- Holds a servo encoder's board and lamp true to the motor's axis. The board's reticle runs 0.2 mm from a turning glass disc.
- Datum: the brake housing's rear face, on the axis.
- Housing: pilot 35.6 mm across and 2.5 mm high, then a boss of 34.6 mm up to 9 mm. M2.5 threads at 21 mm radius, at 0°, 120° and 240°.
- Board: 48.5 mm across, front face at 19 mm, screwed through to those threads. It has a 1.5 mm hole at y = 18.85 and a slot 1.5 mm wide at y = -18.85.
- Glass disc: 33 mm across, 16.1 to 17.1 mm. Its hub is 14.5 mm across, with an 18 mm flange from 13.6 mm.
- Lamp: 4.7 x 4.2 mm, at x = -13.3, shining rearward through the disc; its leads leave sideways.
- Room: 49 mm diameter.
- About 100 °C; 20,000 a year.

The reading gap is 0.2 mm at about 100 °C, so the part must keep its height. PPS with 40% glass creeps and swells very little, and moulding forms the lamp's holder and the screw posts in one shot. Foot and pilot bore are then turned, because they set squareness and centre. The bore has 0.04 mm of play on the housing.

The shape is a ring with 1.9 mm walls, 39.6 mm outside, so the glass disc turns inside it with over 1 mm to spare. Three posts of 6.2 mm stand mostly outside the ring and take the screws straight down to the housing, so the floor isn't bent. Two 1.46 mm pegs locate the board.

A floor 1.8 mm thick clears the housing's boss by 0.4 mm. Its 19 mm hole lets the hub's flange through. On it a tower holds the lamp and ends 1.2 mm before the disc, and a 2 mm slot leads the wires out. Inside corners have a 1 mm radius where the ring meets the floor and the posts; the feet of the tower and the pegs are sharp.

CAD program (CadQuery, mm):

```python
"""Encoder carrier.

Its foot lies on z = 0, the housing's rear face, and z runs rearward. The ..._AT values are counted
from the motor's mounting face, which puts the housing's rear face at GASKET_AT.
"""

import math
import cadquery as cq

DRAFT = 1
LEAD_IN = 0.4  # chamfer of bores, spigots and seats
PLAY = 0.04  # a spigot is this much under its bore
GASKET_AT = 116
BOSS_D = 35.6
BOSS_PILOT_H = 2.5
BOARD_AT = 135
CARRIER_D, CARRIER_FLOOR_AT, CARRIER_FLOOR_T, CARRIER_HOLE, CARRIER_WALL = 39.6, 125.4, 1.8, 19, 1.9
POST_CIRCLE, POST_D, POST_HOLE, CARRIER_FILLET = 42, 6.2, 3.1, 1
PEG_Y = (CARRIER_D - CARRIER_WALL) / 2
PEG_D = 1.5
PEG_H = 2
TRACK_R, TOWER_D, TOWER_TOP_AT, LAMP_D, LAMP_L, LAMP_SLOT = 13.3, 7.2, 130.9, 4.7, 4.2, 2


def polar(radius, angle):
    return radius * math.cos(math.radians(angle)), radius * math.sin(math.radians(angle))


def cones(points, r1, r2, height):
    """Upright cones with their feet at the (x, y) points on z = 0."""
    cone = cq.Solid.makeCone(r1, r2, height)
    return cq.Workplane("XY").pushPoints(points).eachpoint(lambda loc: cone.moved(loc))


CARRIER_ANGLES = [120 * k for k in range(3)]

high, floor, tower = (at - GASKET_AT for at in (BOARD_AT, CARRIER_FLOOR_AT, TOWER_TOP_AT))
outer, inner, pilot, deck = CARRIER_D / 2, CARRIER_D / 2 - CARRIER_WALL, (BOSS_D + PLAY) / 2, floor + CARRIER_FLOOR_T

carrier = (
    cq.Workplane("XZ")
    .polyline([(pilot + LEAD_IN, 0), (outer + 0.2, 0), (outer, high), (inner, high), (inner - 0.15, deck), (CARRIER_HOLE / 2, deck),
               (CARRIER_HOLE / 2, floor), (pilot - 0.3, floor), (pilot - 0.2, BOSS_PILOT_H + 1.2), (pilot, BOSS_PILOT_H + 1), (pilot, LEAD_IN)])
    .close()
    .revolve(360, (0, 0, 0), (0, 1, 0))
    .edges("%CIRCLE")
    .filter(lambda e: floor - 0.01 < e.Center().z < deck + 0.01 and e.radius() > CARRIER_HOLE / 2 + 1)
    .fillet(CARRIER_FILLET)
)

posts = cones([polar(POST_CIRCLE / 2 + 0.3, a) for a in CARRIER_ANGLES], POST_D / 2, POST_D / 2 - 0.2, high)
carrier = (
    carrier.union(posts)
    .edges()
    .filter(lambda e: e.geomType() == "BSPLINE" and e.Length() > high / 2)
    .fillet(CARRIER_FILLET)
)

pegs = (
    cq.Workplane("XY", origin=(0, 0, high))
    .pushPoints([(0, PEG_Y), (0, -PEG_Y)])
    .circle((PEG_D - PLAY) / 2)
    .extrude(PEG_H)
)
carrier = carrier.union(pegs).edges(">Z").chamfer(0.3)

# tower of the lamp
lamp_tower = cones([(-TRACK_R, 0)], TOWER_D / 2 + 0.15, TOWER_D / 2, tower - floor).translate((0, 0, floor))
lamp_seat = (
    cq.Sketch()
    .circle(LAMP_D / 2 + 0.03)
    .push([(-outer / 2, 0)])
    .rect(outer, LAMP_SLOT)
    .reset()
    .clean()
)
lamp = (
    cq.Workplane("XY", origin=(-TRACK_R, 0, tower - LAMP_L - 0.3))
    .placeSketch(lamp_seat)
    .extrude(high, taper=-DRAFT * 0.6)
)
carrier = carrier.union(lamp_tower).cut(lamp)

post_holes = cones([polar(POST_CIRCLE / 2, a) for a in CARRIER_ANGLES], POST_HOLE / 2 - 0.1, POST_HOLE / 2 + 0.1, high)
result = carrier.cut(post_holes)
```
